Floor of a moving cockpit; x right, y forward from its middle.
- Rim of 50.8 tube, axes through (±313, -420), (±520, -61), (±81, 700).
- Six 50.8 arms, already welded to the rim, lean outward at 56°. Toward 30°, 150° and 270° they cross the floor 395 out and 236 to each side, turned 8° inward.
- Ribs and ties support it from below.
- Seat box on top; its M8 screws at (±150, -325) and (±150, -80) are turned from below.
- Pedals at (0, 485): M6 from below at ±70, ±55, and a lead in the middle.
- Cable ways at (±64, 664) and (250, -60). Earth screw M5 at (60, -55).
- Rider and seat: 1.8 kN.
- 80 a year, indoors.

One laser-cut sheet of S235, 2.66 thick, closes the deck and is welded all round. The ribs and ties carry the bending, so it needs no folds.

Its edge runs 10 inside the rim's axis. There it lands on the shoulder of the tubes, and its top comes within 1 mm of their crowns, so there is no lip to trip on.

The arms are in place first. Each gets half an oval with 0.2 of clearance, open to the edge. Since the arms lean outward, the sheet can be lowered between them.

The holes follow the neighbours: 22 under each seat screw for the key and its head, 6.6 for the pedal screws, 22 for the pedals' lead, 18 for the three cable ways and 6.4 for a press-in earth nut. All are cut in the same pass as the outline.

The model, in build123d:

```python
"""Deck floor."""

import math
from build123d import *

SKIN = 1.9
SHEET = 2.66
CLEAR = {3: 3.4, 4: 4.5, 5: 5.5, 6: 6.6, 8: 9.0}
SIDES = (30, 150, 270)
HANDS = (-1, 1)
CLINCH_HOLE = 6.4
DECK_EARTH_AT = (60, -55)
TUBE = 50.8
DECK_Z, DECK_R, DECK_S, DECK_NOSE = 431, 420, 313, 700
FLOOR_INSET = 10
FLOOR_Z = DECK_Z + math.sqrt((TUBE / 2) ** 2 - FLOOR_INSET**2)
REACH_HOLE = 22  # for the key on the seat's screws, and for the pedals' lead
ARM_FOOT = (379, 238)
ARM_SLOPE = 56
ARM_START = -10
HEAD_Z = 1110
HEAD_S = 172
HEAD_OUT = 1211
HEAD_BACK = HEAD_OUT - SKIN - SHEET
WHEEL_POST_AT = (64, 670)
POST_WAY_D, POST_WAY_Y = 18, 664
RIDER_STOP_AT = (250, -60)
PEDAL_Y = 485
PEDAL_SCREWS = [(x, y) for x in (-70, 70) for y in (-55, 55)]
SEAT_SCREWS = [(x, y) for x in (-150, 150) for y in (-325, -80)]


def sin(degrees):
    return math.sin(math.radians(degrees))


def cos(degrees):
    return math.cos(math.radians(degrees))


def tan(degrees):
    return math.tan(math.radians(degrees))


def spun(point, degrees):
    return Vector(point).rotate(Axis.Z, degrees)


def flat(points):
    return [tuple(p)[:2] for p in points]


def both_sides(half):
    """An outline from its right half."""
    return [*half, *[(-a, b) for a, b in reversed(half)]]


def arm_path(hand):
    """With x outward along 30°, 150° or 270°: an arm tube's foot, the knee where its two straights would meet, and its end."""
    foot = Vector(ARM_FOOT[0], hand * ARM_FOOT[1], DECK_Z)
    knee = Vector(ARM_FOOT[0] + (HEAD_Z - DECK_Z) / tan(ARM_SLOPE), hand * HEAD_S, HEAD_Z)
    return foot + (knee - foot).normalized() * ARM_START, knee, Vector(HEAD_BACK, hand * HEAD_S, HEAD_Z)


def arm_at(z):
    foot, knee, _ = arm_path(1)
    return foot + (knee - foot) * ((z - foot.Z) / (knee.Z - foot.Z))


ARM_RUN = (arm_path(1)[1] - arm_path(1)[0]).normalized()
ARM_SKEW = math.degrees(math.atan2(-ARM_RUN.Y, ARM_RUN.X))  # by which an arm leans toward its twin, seen from above
ARM_OVAL = (TUBE / 2 / ARM_RUN.Z, TUBE / 2)  # half the length and width of a level cut through it


def base_half(side, r):
    """How far an edge runs from the foot of the origin's perpendicular to a corner. The edge lies at r from the origin, its neighbour there at the distance side, turned 60° from it."""
    return (side - r * cos(60)) / sin(60)


def deck_outline(inset):
    """Six corners, anticlockwise from the left of the rear edge."""
    r, side, nose = DECK_R - inset, DECK_R * cos(60) + DECK_S * sin(60) - inset, DECK_NOSE - inset
    right = [(base_half(side, r), -r), flat([spun((r, -base_half(side, r), 0), 30)])[0], (base_half(r, nose), nose)]
    return both_sides(right)[-1:] + both_sides(right)[:-1]


def arm_slot():
    """The floor's cut-out for an arm: half an oval in four arcs, open toward +x."""
    length, width = (half + 0.2 for half in ARM_OVAL)
    oval = [(-length * sin(22.5 * k), width * cos(22.5 * k)) for k in range(9)]
    with BuildSketch() as slot:
        with BuildLine():
            for k in range(0, 8, 2):
                ThreePointArc(*oval[k:k + 3])
            Polyline(oval[-1], (TUBE, -width), (TUBE, width), oval[0])
        make_face()
    return slot.sketch


POST_WAYS = both_sides([(WHEEL_POST_AT[0], POST_WAY_Y)]) + [RIDER_STOP_AT]

arm, slot = arm_at(FLOOR_Z), arm_slot()
with BuildPart() as floor:
    with BuildSketch():
        Polygon(*deck_outline(FLOOR_INSET), align=None)
        with Locations(*[Rot(0, 0, turn) * Pos(arm.X, hand * arm.Y) * Rot(0, 0, -hand * ARM_SKEW) for turn in SIDES for hand in HANDS]):
            add(slot, mode=Mode.SUBTRACT)
        with Locations(*SEAT_SCREWS):
            Circle(REACH_HOLE / 2, mode=Mode.SUBTRACT)
        with Locations(*POST_WAYS):
            Circle(POST_WAY_D / 2, mode=Mode.SUBTRACT)
        with Locations(DECK_EARTH_AT):
            Circle(CLINCH_HOLE / 2, mode=Mode.SUBTRACT)
        with Locations((0, PEDAL_Y)):
            Circle(REACH_HOLE / 2, mode=Mode.SUBTRACT)
            with Locations(*PEDAL_SCREWS):
                Circle(CLEAR[6] / 2, mode=Mode.SUBTRACT)
    extrude(amount=SHEET)

result = floor.part
```
